Two lead-acid blocks, 8.1 kg together, stand in a plastic well inside a robot's hull. Design the support under that well.

The datum is the middle of the pair, x to the rear. Each block is 98 mm long and 151 mm wide, and they stand one behind the other. Four posts, 10 mm across and tapped M3, stand at x −88 and +25, y ±60. The well has a thin flat floor and must rest on a flat surface.

Two drive motors lie across the hull between the posts, from x −57 to −5. Their tops are only 0.5 mm below the post tops, and nothing may touch them. The hull's rear wall is at x +103, and ribs stand at y ±89. A bolt head on each of them, at x −4 and at the height of the post tops, reaches in to y ±79.

Allow for five times the weight when the robot drops off a kerb. We build 100 a year.

A flat plate is enough: it spreads the blocks' weight under the thin floor and bridges the motors. I cut it by laser from 3 mm stainless 304. That is about three times as stiff as aluminium of the same thickness and needs no coating.

It measures 196 × 151 mm, the footprint of the two blocks, with 4 mm corners. The four M3 holes are countersunk, so the well stands on a flush face.

Stiffness matters over the motors. Across the 113 mm between the posts, the static load of 79 N bends the plate by about 0.02 mm, and five times that is 0.1 mm. The gap is 0.5 mm.

Behind the rear posts the plate overhangs by 73 mm. The part of the rear block that stands there gives 1,080 N mm, or about 5 MPa through the screw holes, and 26 MPa in a drop.

The model, in CadQuery:

```python
"""Battery tray. The middle of the two blocks, the brief's datum, lies at x = 590 here; z = 0 is the plate's underside, on the posts."""

import cadquery as cq

CLEARANCE = {2: 2.4, 3: 3.4, 4: 4.5, 5: 5.5, 6: 6.6, 8: 9}  # ISO 273 medium
SUNK_HEAD = 2.24  # ISO 10642: head over thread diameter
SIDES = (-1, 1)
BATTERY = (98, 151, 94)
BATTERY_X = 590
TRAY_T = 3
TRAY_POSTS = [(x, s * 60) for x in (502, 615) for s in SIDES]

tray = (
    cq.Workplane("XY")
    .center(BATTERY_X, 0)
    .rect(2 * BATTERY[0], BATTERY[1])
    .extrude(TRAY_T)
    .edges("|Z")
    .fillet(4)
    .faces(">Z")
    .workplane(origin=(0, 0, 0))
    .pushPoints(TRAY_POSTS)
    .cskHole(CLEARANCE[3], SUNK_HEAD * 3, 90)
)

result = tray
```
